This panel closes the back of a mains-powered bench reader. x runs from the centreline, positive to the right seen from the front; z is height above the bench.

- Housing outline: the base, x ±240.5 from z 18 to 104; above it the hood, x ±242.5 up to z 213, narrowing to ±207 at z 365.
- M4 threads face the panel at (±101, 354), (±206.5, 290), (±100, 40) and (57.5, 197).
- A connector plate lies against the inside: x 50 to 198, z 68 to 333, its corner cut from (198, 216) to (168, 333). Its sockets, fan slots and screw heads, within x 74 to 190.5 and z 77 to 326, stay accessible.
- An air-inlet box, 118 x 88 mm, sits outside around (-18, 301) and passes 32 m³/h. Its screws are at (-48.5, 244), (12.5, 244) and (-18, 354); only the last meets a thread behind.
- Hold a ribbed hose at (5, 118): 25 mm over ribs, 21 mm in the grooves.
- Take an M4 earth tag.
- 400 a year.

The panel has to cover a large opening, leave two big windows and grip a hose, all in one plane. A flat laser-cut blank of 1.2 mm DC01 does that without a bend, because seven screws tie it to the parts behind. It is powder coated.

The outline stays 1.5 mm inside the hood's sides and top, so its edge does not stand out there. Carried straight down, it would stand 0.5 mm past the base's sides below z 104, so there it steps in to x ±239, 1.5 mm inside them. The step slopes from z 104 to 110, which leaves room for its 6 mm corner radii. The connector window, x 70 to 191 and z 75 to 327, clears the screw heads but still overlaps the connector plate all round. Its upper corner follows the plate's cut corner.

The air window is 108 x 78 mm, 5 mm inside the box's outline. The air enters at 0.0089/0.0084 = 1.1 m/s. Two clinch nuts take the box's lower screws, which have no thread behind them.

The hose hole is 23.6 mm, so the 25 mm ribs snap through and catch by 0.7 mm all round. A 4 mm hole takes a clinched earth stud. The coat would keep the tag off the steel, so the stud is pressed in before coating, and its thread and a 12 mm circle round it on the inside are masked.

CAD program (CadQuery, mm):

```python
"""Rear panel."""

import math
import cadquery as cq

T = 1.2
CLEAR = {3: 3.4, 4: 4.5, 5: 5.5}
CLINCH_HOLE = 5.4
STUD_HOLE = 4
HALF = 242.5
BASE_HALF = 240.5
BACK = 400
FLOOR = 18
SKIRT = 104
KINK = 185
TOP = 365
LEAN = 13
SLOPE = 4
HATCH_X = -18
PLATE_WINDOW = [(70, 75), (174, 75), (174, 109), (191, 125), (191, 215), (162, 327), (70, 327)]
VENT_W = 118
VENT_H = 88
VENT_Z = 301
HOSE, HOSE_D, HOSE_BARB = (5, 118), 25, 0.7


def tan(a):
    return math.tan(math.radians(a))


REAR_KINK = KINK + BACK * tan(SLOPE)
EARTH_STUD = (10, 226)  # pressed in before coating; its thread and a 12 mm circle round it on the inside are masked
TOP_BOLTS, SIDE_BOLTS, BASE_BOLTS, FRAME_BOLTS = [(-101, 354), (101, 354)], [(206.5, 290), (-206.5, 290)], [(-100, 40)], [(100, 40), (57.5, 197)]
VENT_BOLTS = [(HATCH_X - 30.5, 244), (HATCH_X + 30.5, 244), (HATCH_X, 354)]
PANEL_BOLTS = TOP_BOLTS + SIDE_BOLTS + BASE_BOLTS + FRAME_BOLTS

half = HALF - 1.5
foot = BASE_HALF - 1.5  # below the hood; the step slopes, to leave room for its fillets
top = half - (TOP - 1.5 - REAR_KINK) * tan(LEAN)
outline = [(-foot, FLOOR + 2), (foot, FLOOR + 2), (foot, SKIRT), (half, SKIRT + 6), (half, REAR_KINK),
           (top, TOP - 1.5), (-top, TOP - 1.5), (-half, REAR_KINK), (-half, SKIRT + 6), (-foot, SKIRT)]
vent = cq.Sketch().rect(VENT_W - 10, VENT_H - 10).vertices().fillet(4)

rear = (
    cq.Workplane("XZ", origin=(0, BACK, 0))
    .polyline(outline).close().extrude(T)
    .edges("|Y").fillet(6)
    .polyline(PLATE_WINDOW).close().cutBlind(T)
    .pushPoints([(HATCH_X, VENT_Z)]).placeSketch(vent).cutBlind(T)
    .pushPoints(PANEL_BOLTS + VENT_BOLTS[2:]).circle(CLEAR[4] / 2).cutBlind(T)
    .pushPoints(VENT_BOLTS[:2]).circle(CLINCH_HOLE / 2).cutBlind(T)
    .pushPoints([HOSE]).circle(HOSE_D / 2 - HOSE_BARB).cutBlind(T)
    .pushPoints([EARTH_STUD]).circle(STUD_HOLE / 2).cutBlind(T)
)

result = rear
```
